This cover closes the inboard side of a robot's wheel motor, turns with the wheel and carries one of its bearings. Along the axle from the tyre's middle, the rim's face stands at 21 mm, with a bore of 142 mm, an outside of 172 mm and eight M5 threads on a 160 mm circle; the tyre's foot stands 0.5 mm proud of that face and must be pinched. A 6004 bearing, 42 mm outside, lies at 21.5 to 33.5 mm and has to be fixed both ways, a 25 x 32 x 4 mm lip seal belongs at 34.5 mm, coils and leads need room up to 25 mm out to a radius of 65 mm, though inside a radius of 30 mm only up to 16.5 mm, and a fixed knuckle starts at 44 mm. The bearing brings 1.0 kN radially and 360 N along the axle; spray and puddles reach the cover, and 800 are needed a year.

A dished disc with a deep hub would waste most of a turned blank, so I gravity die cast it in A356 and turn only the fits. The web is 4.5 mm thick and its inside lies at 29 mm, clear of the leads.

At 180 mm across, the cover overlaps the rim by 4 mm all round and pinches the tyre's foot. A spigot of 141.9 mm centres it in the rim, and a groove of 139.5 mm squeezes a 1.5 mm O-ring by about a sixth.

The bearing's seat is bored to 41.98 mm. A shoulder at 33.5 mm stops the ring on one side and a circlip on the other, so side load passes both ways. The seal sits just beyond the shoulder, in a boss that ends at 39 mm, 5 mm short of the knuckle. Eight recesses of 11 mm sink the screws and leave 3 mm of metal under their heads.

The model, in CadQuery:

```python
"""Inner cover."""

import cadquery as cq

CLEAR = {3: 3.4, 4: 4.5, 5: 5.5, 6: 6.6}  # ISO 273 medium
SEAT_TIGHT = 0.01  # off the radius of a bearing seat in aluminium, N7
COVER_R, COVER_FACE, COVER_FLAT_R, COVER_SEAT = 90, 33.5, 68, 24
HUB_SCREW_R, HUB_SCREWS, HUB_RECESS = 80, 8, 11
INNER_BOSS = (33, 39)
RIM_BORE_R = 71
RIM_HALF = 21
SPIGOT = 4.5
INNER_BEARING = (20, 42, 12)
INNER_BEARING_Z = 21.5
INNER_HUB_Z = 17
HUB_SEAL = (25, 32, 4)
HUB_CIRCLIP = (44.5, 1.75)


def outline(points):
    """A face through the points; a third number rounds that corner."""
    corners = [p[:2] for p in points]
    sketch = cq.Sketch().polygon(corners + corners[:1])
    for p in points:
        if len(p) > 2:
            sketch = sketch.reset().vertices(cq.selectors.NearestToPointSelector((p[0], p[1], 0))).fillet(p[2])
    return sketch.reset()


def turned(points):
    """Half section (r, z) of a round piece; a third number is a chamfer on that corner, or a fillet if it is negative."""
    out = []
    for before, p, after in zip(points[-1:] + points, points, points[1:] + points[:1]):
        here = cq.Vector(*p[:2])
        if len(p) > 2 and p[2] > 0:
            out += [(here + (cq.Vector(*q[:2]) - here).normalized() * p[2]).toTuple()[:2] for q in (before, after)]
        else:
            out.append((*p[:2], *[-r for r in p[2:]]))
    return out


SLEEVE_Z = INNER_BEARING_Z + INNER_BEARING[2]
SPIGOT_Z, SPIGOT_R = RIM_HALF - SPIGOT, RIM_BORE_R - 0.05
O_RING_Z = SPIGOT_Z + 2.3
O_RING_BORE = 139.5
O_RING_GROOVE = 2.1
COVER_WEB = COVER_FACE - 4.5


def cover_rim():
    """The outer part of the section, from the flat of the face round to the web's inside."""
    return [(COVER_FLAT_R, COVER_FACE, -8), (COVER_R, 26.2, -1.5), (COVER_R, RIM_HALF, 0.3), (SPIGOT_R, RIM_HALF),
            (SPIGOT_R, O_RING_Z + O_RING_GROOVE / 2), (O_RING_BORE / 2, O_RING_Z + O_RING_GROOVE / 2), (O_RING_BORE / 2, O_RING_Z - O_RING_GROOVE / 2), (SPIGOT_R, O_RING_Z - O_RING_GROOVE / 2),
            (SPIGOT_R, SPIGOT_Z, 0.5), (66.5, SPIGOT_Z), (65.5, COVER_WEB, -3)]


HUB_GROOVE_Z = INNER_BEARING_Z - HUB_CIRCLIP[1] - 0.1


def inner_cover_profile():
    (r, top), bore, groove, seal = INNER_BOSS, INNER_BEARING[1] / 2 - SEAT_TIGHT, HUB_CIRCLIP[0] / 2, HUB_SEAL[1] / 2
    return turned([(seal, top, 0.5), (r - 0.8, top, -2.5), (r, COVER_FACE, -1.5), *cover_rim(), (27, COVER_WEB, -2), (26.2, INNER_HUB_Z), (bore, INNER_HUB_Z, 0.5),
                   (bore, HUB_GROOVE_Z), (groove, HUB_GROOVE_Z), (groove, INNER_BEARING_Z), (bore, INNER_BEARING_Z), (bore, SLEEVE_Z), (seal, SLEEVE_Z)])


profile = inner_cover_profile()

cover = (
    cq.Workplane("XZ")
    .placeSketch(outline(profile))
    .revolve(360, (0, 0, 0), (0, 1, 0))
    .copyWorkplane(cq.Workplane("XY", origin=(0, 0, COVER_FACE)))
    .polarArray(HUB_SCREW_R, 0, 360, HUB_SCREWS)
    .cboreHole(CLEAR[5], HUB_RECESS, COVER_FACE - COVER_SEAT)
)

result = cover
```
